The frame of a robot's pan-and-tilt camera head hangs from a pan bearing block and carries a camera pod on each side. Taking the tilt axis as datum, the block's top, 64 × 56 mm, lies 94 mm above, with a 28.5 mm spindle rising through it; a bearing cup with a 41 mm spigot and a 58 mm flange fits each side from inside, the flange's outer face 77 mm from the middle. The pods begin 86 mm out and a fixed collar 101 mm up; covers close front and back with rims 43 mm from the middle, a 2 mm sealed gap, and M4 screws at ±68 mm, 88 up, and ±65 mm, 41 down. An M18 sensor looks down; a push of 50 N acts at the lower edge, the space is IP42, and 100 are needed a year.

Gears and motors go in from front and back, so the frame is a tube open at both ends, and that suits an extrusion. It is 6063, 162 mm wide, 148 high and 82 long, with 4 mm walls and cut corners. The die saves milling out a block of almost two litres, and a year needs only 8.2 m of profile.

The die also forms a screw port in each corner. The covers' M4 threads are tapped 12 mm deep into these.

After sawing, each side gets a 41 mm bore in line with the other for the bearing cups, and the top a 31 mm hole that clears the spindle by 1.25 mm all round. Cups and bearing block are held by countersunk M4 screws, so the outside stays flush where pods and collar pass. The cups' screws sit at ±18 mm both ways from the bore's middle, which leaves 0.48 mm between countersink and bore. At ±17.5 mm the countersinks would cut 0.23 mm into the bore's edge, where a full-size head meets the cup's spigot. The cups' designer is asked to put their tapped holes at ±18 mm too, which leaves 1.5 mm between each thread and the edge of the 58 mm flange. The lower sensor's flange sinks into a 2 mm recess. White paint finishes it.

The model, in build123d:

```python
"""Head housing."""

import math
from collections import namedtuple
from build123d import *

X, Y, Z = Vector(1, 0, 0), Vector(0, 1, 0), Vector(0, 0, 1)
UP, DOWN = (Align.CENTER, Align.CENTER, Align.MIN), (Align.CENTER, Align.CENTER, Align.MAX)
BOTH = (-1, 1)
SONAR_THREAD = 18
SONAR_FLANGE = (22, 2)
HEAD_X, HEAD_TOP, HEAD_BOTTOM, HEAD_CUT, HEAD_WALL = 81, 98, -50, 12, 4
HOUSING_Y = 41
HEAD_SCREWS = [(s * x, z) for x, z in ((68, 88), (65, -41)) for s in BOTH]
BOSS_D = 41
TILT_SCREW = 18  # keeps the countersinks clear of the cups' bores
PAN_BLOCK_SCREW = (26, 11)
PITCH = {2: 0.4, 3: 0.5, 4: 0.7, 5: 0.8, 6: 1, 16: 1.5}
CLEARANCE = {2: 2.4, 3: 3.4, 4: 4.5, 5: 5.5}
HEADS = {"ISO4762": {2: (3.8, 2, 1.5), 3: (5.5, 3, 2.5), 4: (7, 4, 3), 5: (8.5, 5, 4)}, "ISO7380": {3: (5.7, 1.65, 2), 4: (7.6, 2.2, 2.5)},
         "ISO10642": {3: (6.72, 1.86, 2), 4: (8.96, 2.48, 2.5), 5: (11.2, 3.1, 3)}, "ISO7045": {5: (9.5, 3.7, 0)}}  # diameter, height, key
BEARINGS = {625: (5, 16, 5, 8.5), 698: (8, 19, 6, 11.5), 6000: (10, 26, 8, 15.1), 6002: (15, 32, 9, 20.4), 6804: (20, 32, 7, 23.8), 6805: (25, 37, 7, 28.8)}  # bore, outside, width, inner ring


def site(at, along):
    """The place of a screw or hole that starts at a point and runs along a direction, which becomes its -Z."""
    return Location(Plane(at, z_dir=-Vector(along)))


def corners(width, height, centre=(0, 0)):
    return [(centre[0] + i * width / 2, centre[1] + j * height / 2) for i in BOTH for j in BOTH]


def downward(points, z):
    return [((x, y, z), -Z) for x, y in points]


def upward(points, z):
    return [((x, y, z), Z) for x, y in points]


Holes = namedtuple("Holes", "spots d deep blind tap ream sink cbore nut", defaults=(False, 0, False, 0, None, 0))


def sunk(m, spots, deep, below=0):
    return Holes(spots, CLEARANCE[m], deep, sink=HEADS["ISO10642"][m][0] + 2 * below)


def tapped(m, spots, deep, blind=False):
    return Holes(spots, m, deep, blind, tap=m)


def pilot(holes):
    """Diameter and full depth of the drill that comes before a tap or reamer."""
    if holes.tap:
        return holes.d - PITCH[holes.tap], holes.deep + 2 * PITCH[holes.tap]
    return holes.d - (0.1 if holes.d < 5 else 0.25), holes.deep + 1


def drill(groups):
    """Cuts named groups of holes from the part that is being built."""
    for holes in groups.values():
        with Locations(*[site(*spot) for spot in holes.spots]):
            with Locations((0, 0, 0.5)):
                Cylinder(holes.d / 2, holes.deep + 0.5, align=DOWN, mode=Mode.SUBTRACT)
                if holes.cbore:
                    Cylinder(holes.cbore[0] / 2, holes.cbore[1] + 0.5, align=DOWN, mode=Mode.SUBTRACT)
            if holes.sink:
                Cone(0, holes.sink / 2, holes.sink / 2, align=DOWN, mode=Mode.SUBTRACT)
                Cylinder(holes.sink / 2, 0.5, align=UP, mode=Mode.SUBTRACT)
            if holes.blind:
                d, deep = pilot(holes)
                Cylinder(d / 2, deep, align=DOWN, mode=Mode.SUBTRACT)
                with Locations((0, 0, -deep)):
                    Cone(0, d / 2, 0.3 * d, align=DOWN, mode=Mode.SUBTRACT)


def rounded_polygon(points):
    """A polygon through (x, y, corner radius)."""
    with BuildSketch() as outline:
        Polygon(*[(x, y) for x, y, _ in points], align=None)
        for x, y, r in points:
            if r:
                fillet(outline.vertices().sort_by_distance((x, y))[0], r)
    face = outline.face()
    return Sketch([face if face.normal_at().Z > 0 else -face])


def about_y(half):
    return rounded_polygon([*half, *[(-x, y, r) for x, y, r in reversed(half)]])


def octagon(width, low, high, cut, r, inset=0):
    x, low, high, cut = width / 2 - inset, low + inset, high - inset, cut - inset * (2 - math.sqrt(2))
    return about_y([(x - cut, low, r), (x, low + cut, r), (x, high - cut, r), (x - cut, high, r)])


SPINDLE_NECK = BEARINGS[6805][3] - 0.3
TILT_SCREWS = corners(2 * TILT_SCREW, 2 * TILT_SCREW)
PAN_BLOCK_SCREWS = corners(*[2 * v for v in PAN_BLOCK_SCREW])
SPINDLE_HOLE = SPINDLE_NECK + 2.5
HOUSING_HOLES = {"covers": tapped(4, [((x, side * HOUSING_Y, z), -side * Y) for x, z in HEAD_SCREWS for side in BOTH], 12),
                 "pan block": sunk(4, downward(PAN_BLOCK_SCREWS, HEAD_TOP), HEAD_WALL),
                 "tilt cups": sunk(4, [((s * HEAD_X, y, z), -s * X) for y, z in TILT_SCREWS for s in BOTH], HEAD_WALL),
                 "sonar": Holes(upward([(0, 0)], HEAD_BOTTOM), SONAR_THREAD + 0.25, HEAD_WALL, cbore=(SONAR_FLANGE[0] + 0.5, SONAR_FLANGE[1]))}  # flush


def head_outline(inset=0):
    return octagon(2 * HEAD_X, HEAD_BOTTOM, HEAD_TOP, HEAD_CUT, max(4 - inset, 1), inset)


def housing_section():
    """The extruded section, with a screw port in each corner."""
    with BuildSketch() as room:
        add(head_outline(HEAD_WALL))
        with Locations(*HEAD_SCREWS):
            Circle(6.5, mode=Mode.SUBTRACT)
    with BuildSketch() as section:
        add(head_outline())
        add(room.faces().sort_by(SortBy.AREA)[-1], mode=Mode.SUBTRACT)
        with Locations(*HEAD_SCREWS):
            Circle((4 - PITCH[4]) / 2, mode=Mode.SUBTRACT)
    return section.sketch


with BuildPart() as housing:
    with BuildSketch(Plane.XZ):
        add(housing_section())
    extrude(amount=HOUSING_Y, both=True)
    Cylinder(BOSS_D / 2, 2 * HEAD_X, rotation=(0, 90, 0), mode=Mode.SUBTRACT)
    Cylinder(SPINDLE_HOLE / 2, HEAD_TOP, align=UP, mode=Mode.SUBTRACT)
    drill(HOUSING_HOLES)

result = housing.part
```
